The nose of an unmanned aircraft is two 3 mm polycarbonate shells that meet at a flat seam; this piece holds the removable upper shell to the lower one and carries a shelf of radio gear. Measured along the seam from the tip, the shells' outside half width is 84 mm at 30, 174 at 110, 272 at 280, 325 at 560, 308 at 850, 270 at 1,100 and 242 at 1,330, and their walls lean in by up to 1.5° away from the seam; the upper shell's M4 screws sit 7.5 mm above the seam at 120, 400, 680, 950 and 1,210 on each side, and the shelf lies 12 mm above the seam, held by M5 screws that stand 13 mm in from the shells' outside, square to it at 330 and 740 on each side. Shelf and gear weigh 10 kg and see 4.4 g on landing, between -20 and 45 °C; 12 pieces are needed a year.

Temperature settles the material. Over 1,250 mm and 40 K, aluminium would shrink 2.3 mm less than the shells and strain the seam, so the hoop is polycarbonate too. It is routed from 20 mm sheet as an open horseshoe, which needs no mould.

It reaches 8 mm below the seam, where it is bonded inside the lower shell, and 12 mm above it, where its top is the shelf's seat. A gap of 0.2 to 0.5 mm to the shells' walls leaves room for adhesive below and lets the upper shell slip over above.

The band is 17.8 mm wide. That leaves at least 5 mm of plastic beside the four 6 mm holes for M5 inserts, at each of which the shelf presses down with about 110 N on landing. Ten 5 mm holes, square to the wall, take M4 inserts for the upper shell. The hoop ends 40 mm behind the last screw. Its tip is cut off square, which leaves a gap of about 2 mm there.

The part in CadQuery (millimetres):

```python
"""Seam hoop. The dome is the upper shell, and its lip the wall just above the seam."""

import math
import cadquery as cq


def tan(degrees):
    return math.tan(math.radians(degrees))


SHELL = 3
DRAFT = 1.5
SEAM_GAP = 0.19
NOSE_PLAN = [(0, 0), (30, 84), (110, 174), (280, 272), (560, 325), (850, 308), (1100, 270), (1330, 242), (1560, 234)]  # s, half width
DOME_SCREWS, DOME_SCREW_H = (120, 400, 680, 950, 1210), 7.5
HOOP_BELOW = 8
HOOP_ABOVE = 12
HOOP_WIDE = 18
HOOP_NOSE = 6
HOOP_END = 1250
SHELF_SCREWS = (330, 740)


def hole(at, along, d, depth):
    return cq.Workplane(cq.Plane(origin=at, normal=along)).circle(d / 2).extrude(depth)


def between(rows, at, scale=lambda v: v):
    """The row at a station, on smooth curves through the given rows."""
    knots = [scale(r[0]) for r in rows]
    k = min(max(sum(knot <= scale(at) for knot in knots) - 1, 0), len(rows) - 2)
    step = knots[k + 1] - knots[k]
    t = (scale(at) - knots[k]) / step

    def slope(j, i):
        rates = [(rows[n + 1][i] - rows[n][i]) / (knots[n + 1] - knots[n]) for n in (j - 1, j) if 0 <= n < len(rows) - 1]
        return 0 if 0 in rates else sum(rates) / len(rates)

    return [(1 + 2 * t) * (1 - t) ** 2 * rows[k][i] + t * (1 - t) ** 2 * step * slope(k, i) + t * t * (3 - 2 * t) * rows[k + 1][i] + t * t * (t - 1) * step * slope(k + 1, i) for i in range(1, len(rows[0]))]


def round_the_nose(s):
    return math.sqrt(s * (s + 500))


NOSE_STATIONS = [math.hypot(20 + 46 * k, 250) - 250 for k in range(39)]


def nose_point(s, x, h):
    """A point of the shells' outside at half width x, h above the seam; near the tip the draft draws it back."""
    tip = max(1 - s / 560, 0) ** 2 * (s < NOSE_STATIONS[-2])
    return cq.Vector(x, s + abs(h) * math.copysign(tan(DRAFT), h) * tip, h)


def rim(s, side, inset, h=0):
    """A point inside the dome's lip, and the lip's outward direction there."""
    a, b, c = (nose_point(t, (half := between(NOSE_PLAN, t, round_the_nose)[0]) - tan(DRAFT) * min(half / 200, 1) * v, v) for t, v in ((s, h), (s + 0.01, h), (s, h + 1)))
    out = (b - a).cross(c - a).normalized()
    p = a - out * inset
    return cq.Vector(side * p.x, p.y, p.z), cq.Vector(side * out.x, out.y, out.z)


DOME_SEATS = [rim(s, side, -0.08, DOME_SCREW_H) for s in DOME_SCREWS for side in (1, -1)]
SHELF_SEATS = [rim(s, side, SHELL + HOOP_WIDE / 2 + 1)[0].toTuple()[:2] for s in SHELF_SCREWS for side in (1, -1)]


def rim_line(inset, end, h):
    """Points round the nose, at a distance from the outside of the dome's lip."""
    stations = [s for s in NOSE_STATIONS if s < end - 25] + [end]
    return [rim(s, side, inset, h)[0].toTuple()[:2] for side in (1, -1) for s in stations[::-side]]


outer = rim_line(SHELL + SEAM_GAP, HOOP_END, HOOP_ABOVE)
inner = rim_line(SHELL + HOOP_WIDE, HOOP_END, HOOP_ABOVE)

hoop = (
    cq.Workplane("XY", origin=(0, 0, -HOOP_BELOW))
    .spline(outer)
    .lineTo(*inner[-1])
    .spline(inner[::-1])
    .close()
    .extrude(HOOP_BELOW + HOOP_ABOVE)
    .pushPoints([(0, 0)])
    .rect(100, 2 * HOOP_NOSE)
    .cutBlind(HOOP_BELOW + HOOP_ABOVE)
    .pushPoints(SHELF_SEATS)
    .circle(6 / 2)
    .cutBlind(HOOP_BELOW + HOOP_ABOVE)
)
for at, out in DOME_SEATS:
    hoop = hoop.cut(hole(at, out * -1, 5, 2 * HOOP_WIDE))

result = hoop
```
